A loaded arm leans on its column through pairs of track rollers, and its level has to be set on site with hand tools. Design what goes between the bolt and one pair.

The bolt is M12 and fixed in two plates whose inner faces are 58 mm apart. The two rollers are stacked on the lower plate, each with a 25 mm bore and 25 mm width. Their inner rings are 41 mm across and stand still; the tyres outside must turn freely. The pair has to move at least 1.2 mm toward the column or away from it, and stay put once the bolt is tight. It carries up to 37 kN. Two pairs per machine, so 600 a year.

An eccentric does the setting. The sleeve is turned from bright free-cutting bar to 24.98 mm for the rollers' bores, and its 12.2 mm bolt hole is drilled 1.5 mm off centre on the mill. Turning it moves the pair 1.5 mm either way from the middle. The thinnest wall is still 4.9 mm.

A collar, 40 mm across and 8 mm thick, fills the space above the 50 mm stack. It presses on the inner ring only and stays clear of the tyre. Four 4 mm holes round it take a pin spanner, so one is always within reach.

The lower end stops 0.5 mm short of the plate. The bolt therefore clamps through collar and inner rings, and friction holds the setting. If the sleeve touched the plate first, the rings would stay loose.

The model, in CadQuery:

```python
"""Roller sleeve. It stops short of the lower plate, so that the bolt clamps through the rollers' inner rings."""

import cadquery as cq

EDGE = 0.5
ROLLER_BORE = 25
ROLLER_H = 25
ROLLER_HOLE = 12.2
ECCENTRIC, COLLAR_D, COLLAR_T, HOOK_HOLE = 1.5, 40, 8, 4  # turning a sleeve sets its rollers on the column
COLLAR_Z = 2 * ROLLER_H

ROLLER_SEAT, HOOK_DEEP = ROLLER_BORE - 0.02, 6
HOOK_TURNS = range(45, 360, 90)

r, collar, top = ROLLER_SEAT / 2, COLLAR_D / 2, COLLAR_Z + COLLAR_T
sleeve = (
    cq.Workplane("XZ")
    .polyline([(0, EDGE), (r - 1, EDGE), (r, EDGE + 1), (r, COLLAR_Z), (collar, COLLAR_Z),
               (collar, top - EDGE), (collar - EDGE, top), (0, top)])
    .close()
    .revolve(360, (0, 0, 0), (0, 1, 0))
)
sleeve = sleeve.cut(cq.Workplane("XY").center(ECCENTRIC, 0).circle(ROLLER_HOLE / 2).extrude(top + EDGE))

# for a pin spanner
hook_hole = (
    cq.Workplane("YZ", origin=(collar - HOOK_DEEP, 0, COLLAR_Z + COLLAR_T / 2))
    .circle(HOOK_HOLE / 2)
    .extrude(HOOK_DEEP)
)
for turn in HOOK_TURNS:
    sleeve = sleeve.cut(hook_hole.rotate((0, 0, 0), (0, 0, 1), turn))

result = sleeve
```
